This shelf hangs on the right frame rail of a model crawler and carries its electronics; 4,000 a year, outdoors. Measure from the ground midway between the axles: x rearward, y right, z up. The rail's outer face is at y = 40, its top at z = 110 as far back as x = 45 and climbing from there to 136 at x = 92, with M3 threads at x = -46, 14 and 46, z = 104.5. A receiver box (x = -53 to 12, y = 55 to 95) stands on top, with screws from below at (-30, 66) and (2, 84). A gear-shift servo hangs by its ears at z = 131.4, reaches 19 mm down, and has M2 screws at x = 17.5 and 51.5, y = 66. The front fender meets the underside at z = 110, screw at (-74, 62); the rear one lies on top at z = 130, screws at (84, 58) and (84, 86). A step bar is screwed on below at x = -66 and 42, y = 86, and can push up with 25 N at y = 120. The tyres leave x = -90 to 110.

With so many seats on one piece, moulding in glass-filled nylon is the natural way. The floor is 2.2 mm thick with its underside at z = 110, and ramps up behind to reach the rear fender's seat at 130. It ends at x = -82 and 92, clear of the tyres.

The step bar sets the load: 25 N x 80 mm = 2.0 N m about the rail. Three tabs hang down against the rail, with their screws 5.5 mm below its top edge, so the screws pull with 2,000 / 5.5 = 364 N in all, most of it at the tab nearest the push. Two gussets beside each tab carry that into the floor, and two ribs stiffen it lengthwise.

The servo stands on two posts 19.2 mm high, which leaves 0.2 mm under its case. The rear fender's screws enter bosses below the ramp's top. The step's holes are slots, 3.2 mm wide. Everything draws up or down from the floor's underside, except the tabs' holes, which one slide cores.

The model, in FreeCAD:

```python
"""Right tray."""

import math

import FreeCAD as App
import Part
from FreeCAD import Vector

DRAFT = 0.75
WALL = 2.2
PILOT = {2: 1.6, 2.5: 2.0, 3: 2.4}  # holes in which a screw forms its thread
CLEAR = {2: 2.2, 2.5: 2.7, 3: 3.2}
SIDES = (-1, 1)
RAIL_IN = 36
RAIL_T = 4
RAIL_OUT = RAIL_IN + RAIL_T
TAB = 2.5  # of the trays and fenders, against the rail
TRAY_X, TRAY_Y, TRAY_Z, RAMP_X, RAMP_Z = (-82, 92), 96, 110, (55, 76), 130
TRAY_SCREWS_X, TRAY_SCREW_Z = (-46, 14, 46), 104.5
STEP_ARMS_X = (-66, 42)
STEP_SCREW_Y = 86
FRONT_FENDER_SCREW, REAR_FENDER_SCREWS = (-74, 62), [(84, 58), (84, 86)]
MINI_HOLES = (-24.5, 9.5)
SHIFT_SERVO = (42, 66, 131.4)

SLOPE = math.tan(math.radians(DRAFT))


def prism(points, way):
    """A closed polygon extruded by the vector way."""
    return Part.Face(Part.makePolygon(points + points[:1])).extrude(way)


def rounded(shape, corners):
    """The shape with fillets on the edges that have the given (centre, radius)."""
    for centre, r in corners:
        edges = [e for e in shape.Edges if e.CenterOfMass.isEqual(centre, 1e-3)]
        shape = shape.makeFillet(r, edges)
    return shape


def drafted(x0, x1, y0, y1, span, neutral=None):
    """A block that goes down over span. It narrows away from the span's start and has its size at neutral."""
    top, end = span
    grow = 0 if neutral is None else (top - neutral) * SLOPE
    inset = (top - end) * SLOPE - grow
    # The wedge narrows along its y, which is then turned to point down
    block = Part.makeWedge(x0 - grow, -top, y0 - grow, y0 + inset, x0 + inset,
                           x1 + grow, -end, y1 + grow, y1 - inset, x1 - inset)
    block.rotate(Vector(0, 0, 0), Vector(1, 0, 0), -90)
    return block


def bosses(centres, d, span):
    """Round bosses that narrow from the span's start to its end."""
    h = abs(span[1] - span[0])
    way = Vector(0, 0, 1 if span[1] > span[0] else -1)
    return [Part.makeCone(d / 2, d / 2 - h * SLOPE, h, Vector(x, y, span[0]), way) for x, y in centres]


def holes(centres, d, span):
    return [Part.makeCylinder(d / 2, span[1] - span[0], Vector(x, y, span[0])) for x, y in centres]


def slot(x, y0, y1, r, span):
    """A round-ended slot along y."""
    z = span[0]
    a, b = Vector(x + r, y0 + r, z), Vector(x + r, y1 - r, z)
    c, d = Vector(x - r, y1 - r, z), Vector(x - r, y0 + r, z)
    wire = Part.Wire([
        Part.LineSegment(a, b).toShape(),
        Part.Arc(b, Vector(x, y1, z), c).toShape(),
        Part.LineSegment(c, d).toShape(),
        Part.Arc(d, Vector(x, y0, z), a).toShape(),
    ])
    return Part.Face(wire).extrude(Vector(0, 0, span[1] - span[0]))


TRAY_TOP = TRAY_Z + WALL
RADIO_SCREWS = [(-30, 66), (2, 84)]  # clear of the tray's ribs
SHIFT_POSTS = [(SHIFT_SERVO[0] + x, SHIFT_SERVO[1]) for x in MINI_HOLES]

# Floor with its ramp, of even thickness
foot, head = RAMP_X[0] + 1, RAMP_X[1] + 1
ramp_angle = math.atan2(RAMP_Z - WALL - TRAY_Z, head - foot)
shift = WALL * math.tan(ramp_angle / 2)
section = [
    (TRAY_X[0] - 40, TRAY_Z),
    (foot, TRAY_Z),
    (head, RAMP_Z - WALL),
    (TRAY_X[1] + 40, RAMP_Z - WALL),
    (TRAY_X[1] + 40, RAMP_Z),
    (head - shift, RAMP_Z),
    (foot - shift, TRAY_TOP),
    (TRAY_X[0] - 40, TRAY_TOP),
]
floor = prism([Vector(x, 0, z) for x, z in section], Vector(0, 150, 0))
floor = rounded(floor, [
    (Vector(foot, 75, TRAY_Z), 8),
    (Vector(foot - shift, 75, TRAY_TOP), 8 - WALL),
    (Vector(head, 75, RAMP_Z - WALL), 3),
    (Vector(head - shift, 75, RAMP_Z), 3 + WALL),
])

# Outline seen from above
plan = prism([
    Vector(TRAY_X[0], RAIL_OUT, 100),
    Vector(TRAY_X[0], TRAY_Y, 100),
    Vector(RAMP_X[0], TRAY_Y, 100),
    Vector(TRAY_X[1], TRAY_Y - 2, 100),
    Vector(TRAY_X[1], RAIL_OUT, 100),
], Vector(0, 0, 40))
plan = rounded(plan, [
    (Vector(TRAY_X[0], TRAY_Y, 120), 6),
    (Vector(TRAY_X[1], TRAY_Y - 2, 120), 3),
])
floor = floor.common(plan)

# Screw tabs against the rail, each with two gussets
gusset_side = prism([
    Vector(TRAY_X[0], RAIL_OUT, TRAY_Z),
    Vector(TRAY_X[0], 76, TRAY_Z),
    Vector(TRAY_X[0], 76, TRAY_Z - 1.6),
    Vector(TRAY_X[0], RAIL_OUT + TAB, TRAY_SCREW_Z - 3.5),
    Vector(TRAY_X[0], RAIL_OUT, TRAY_SCREW_Z - 3.5),
], Vector(TRAY_X[1] - TRAY_X[0], 0, 0))
added = []
for x in TRAY_SCREWS_X:
    added.append(drafted(x - 5, x + 5, RAIL_OUT, RAIL_OUT + TAB, (TRAY_Z, TRAY_SCREW_Z - 4), neutral=TRAY_Z - 4))
    for s in SIDES:
        x0, x1 = sorted((x + s * 3.5, x + s * 5.3))
        gusset = drafted(x0, x1, RAIL_OUT + 0.5, 80, (TRAY_Z, TRAY_SCREW_Z - 4))
        added.append(gusset.common(gusset_side))

# Ribs, fender bosses and servo posts
for y in (54, 76):
    added.append(drafted(-56, RAMP_X[0] - 6, y - 0.8, y + 0.8, (TRAY_Z, TRAY_Z - 2)))
added += bosses(REAR_FENDER_SCREWS, 6.4, (RAMP_Z - WALL, RAMP_Z - 8.3))
added += bosses(SHIFT_POSTS, 5.4, (TRAY_TOP, SHIFT_SERVO[2]))
tray = floor.multiFuse(added).removeSplitter()

# Screw holes and slots for the step's arms
removed = holes(REAR_FENDER_SCREWS, PILOT[3], (RAMP_Z - 8.3, RAMP_Z))
removed += holes([FRONT_FENDER_SCREW], CLEAR[3], (TRAY_Z, TRAY_TOP))
for x in STEP_ARMS_X:
    removed.append(slot(x, STEP_SCREW_Y - 8, STEP_SCREW_Y + 2, 1.6, (TRAY_Z, TRAY_TOP)))
for x in TRAY_SCREWS_X:
    removed.append(Part.makeCylinder(CLEAR[3] / 2, 4, Vector(x, RAIL_OUT - 1, TRAY_SCREW_Z), Vector(0, 1, 0)))
removed += holes(SHIFT_POSTS, PILOT[2], (SHIFT_SERVO[2] - 7, SHIFT_SERVO[2]))
removed += holes(RADIO_SCREWS, CLEAR[3], (TRAY_Z - 3, TRAY_TOP))

result = tray.cut(removed).removeSplitter()
Part.show(result)
```
